- Middle body of a 100 mm servo motor: it holds the wound stator, takes away its heat and joins two end shields.
- Datum: front joint face on the motor's axis, depths toward the rear, X sideways, Y up. Rear joint face at 115 mm.
- Steel stator, 90.18 +0.035/−0.06 mm across, 19 to 89 mm deep, entering from the rear. Key on +X, 4.8 wide, tip at radius 45.65. Winding ends reach radius 43 ahead of it.
- Each shield has a 91.97 mm spigot, 5 long, with an O-ring. The rear shield holds the earth lead, and bare joint faces bond the housing and the front shield to it.
- M4 screws reach 12 mm in at (±45, ±28.5) on both ends, and at (±28.5, ±45) in front. A 4 mm dowel enters each end by 6 mm at (45.3, −21).
- Room: 100 mm square. M8 screws with 13 mm heads pass along the diagonals at radius 57.5.
- Load: 22.8 Nm, housing up to 105 °C. Dust and splashes.
- 5,000 a year.

The section is the same from end to end, so I extrude it in 6063-T6, saw it, bore it and paint it with the bores and joint faces masked. Paint there would spoil the fits and could cut the housing off from earth. The corners are cut back to flats 66 mm wide, which lets the M8 heads and their key pass.

The stator's seat is 90 H6, so the fit is 0.098 to 0.215 mm tight. Warming by 85 K costs 0.084 mm, because aluminium outgrows steel, and the loosest pair still grips by 0.014 mm. The wall there is 5 mm at the flats, and 4.2 mm behind the keyway. An 88 mm land ahead of the seat stops the stator and clears the winding ends.

A 5 mm keyway to radius 45.8 leaves the key free, so it sets only the angle. It runs right through for the broach. Both ends are bored to 92 mm, 6 deep, for the spigots. The M4 threads are 13 mm deep, and the dowel holes are 0.01 mm under size to hold the pins.

The part in CadQuery (millimetres):

```python
"""Housing. Z runs forward from the front joint face, so depths are negative.

STACK_FRONT and HOUSING_AT count from the motor's mounting face, 18 mm ahead of that joint face.
"""

import math
import cadquery as cq

SIDE = 100
HALF = SIDE / 2
FLAT = 33  # half the width of each flat, between the corner channels
FACET = 5.5
EDGE_R = 1.5
SEAM = 0.4
FRONT_LEN = 18
HOUSING_LEN = 115
HOUSING_AT = -FRONT_LEN
LEAD_IN = 0.5
CAST_R = 1.2
SCREW_OUT, SCREW_ACROSS = 45, 28.5
SIDE_SCREWS = [(i * SCREW_OUT, j * SCREW_ACROSS) for i, j in ((1, 1), (-1, 1), (-1, -1), (1, -1))]
FRONT_SCREWS = SIDE_SCREWS + [(y, x) for x, y in SIDE_SCREWS]
TAP_DRILL = {3: 2.5, 4: 3.3, 5: 4.2, 6: 5}
HOUSING_THREAD, HOUSING_DRILL = 13, 15.5
CORING_OUT = 45.3
CORING_ACROSS = 21
DOWEL_XY = (CORING_OUT, -CORING_ACROSS)
DOWEL_D = 4
DOWEL_IN = 6
DOWEL_TIGHT = DOWEL_D - 0.01
REGISTER_D = 92
REGISTER_LEN = 5
STACK_FRONT = -37
STATOR_SEAT = 90
SHOULDER_D = 88
KEYWAY_W = 5
KEYWAY_TO = 45.8


def slope(angle):
    return math.tan(math.radians(angle))


def revolved(points):
    """A solid from (radius, z) points, revolved about Z."""
    return cq.Workplane("XZ").polyline(points).close().revolve(360, (0, 0, 0), (0, 1, 0))


def tapped_hole(size, face, way, thread, drill, point=140):
    """A blind tapped hole from the face at z, running along way (1 or -1)."""
    core = TAP_DRILL[size] / 2
    steps = [(0, 0), (size / 2, 0), (size / 2, thread), (core, thread), (core, drill), (0, drill + core * slope(90 - point / 2))]
    return revolved([(r, face + way * depth) for r, depth in steps])


def blind_hole(d, face, way, depth, *below):
    """A flat-bottomed hole with its lead-in; below are further (radius, depth) steps."""
    steps = [(0, 0), (d / 2 + 0.3, 0), (d / 2, 0.3), (d / 2, depth), *below]
    return revolved([(r, face + way * z) for r, z in (*steps, (0, steps[-1][1]))])


def reach(edge):
    """How far out an upright edge stands, along X or Y."""
    return max(abs(edge.Center().x), abs(edge.Center().y))


register, seat, land, pilot = REGISTER_D / 2, STATOR_SEAT / 2, SHOULDER_D / 2, DOWEL_D / 2 - 0.1
shoulder, front, rear = STACK_FRONT - HOUSING_AT, -REGISTER_LEN - 1, REGISTER_LEN + 1 - HOUSING_LEN

# The body: four flats and four corner channels
quarter = [(HALF, FLAT), (FLAT + FACET, FLAT), (FLAT, FLAT + FACET), (FLAT, HALF)]
outline = (
    quarter
    + [(-y, x) for x, y in quarter]
    + [(-x, -y) for x, y in quarter]
    + [(y, -x) for x, y in quarter]
)
housing = (
    cq.Workplane("XY")
    .polyline(outline)
    .close()
    .extrude(-HOUSING_LEN)
    .edges("|Z")
    .filter(lambda e: reach(e) > HALF - 0.01)
    .fillet(EDGE_R)
    .edges("|Z")
    .filter(lambda e: reach(e) < FLAT + FACET + 0.01)
    .fillet(CAST_R)
    .faces("<Z or >Z")
    .edges()
    .chamfer(SEAM)
)

# Registers, stator shoulder, stator seat and keyway
bore = revolved([
    (0, 0), (register + LEAD_IN, 0), (register, -1), (register, front), (land, front), (land, shoulder), (seat, shoulder), (seat, rear + 1),
    (seat + LEAD_IN, rear), (register, rear), (register, 1 - HOUSING_LEN), (register + LEAD_IN, -HOUSING_LEN), (0, -HOUSING_LEN),
])
keyway = (
    cq.Workplane("XY", origin=(0, 0, -HOUSING_LEN))
    .box(KEYWAY_TO, KEYWAY_W, HOUSING_LEN, centered=(False, True, False))
)
housing = housing.cut(bore).cut(keyway)

for face, way, screws in ((0, -1, FRONT_SCREWS), (-HOUSING_LEN, 1, SIDE_SCREWS)):
    tapped = tapped_hole(4, face, way, HOUSING_THREAD, HOUSING_DRILL)
    for x, y in screws:
        housing = housing.cut(tapped.translate((x, y, 0)))
    dowel = blind_hole(DOWEL_TIGHT, face, way, DOWEL_IN, (pilot, DOWEL_IN), (pilot, DOWEL_IN + 0.6))
    housing = housing.cut(dowel.translate((*DOWEL_XY, 0)))

result = housing
```
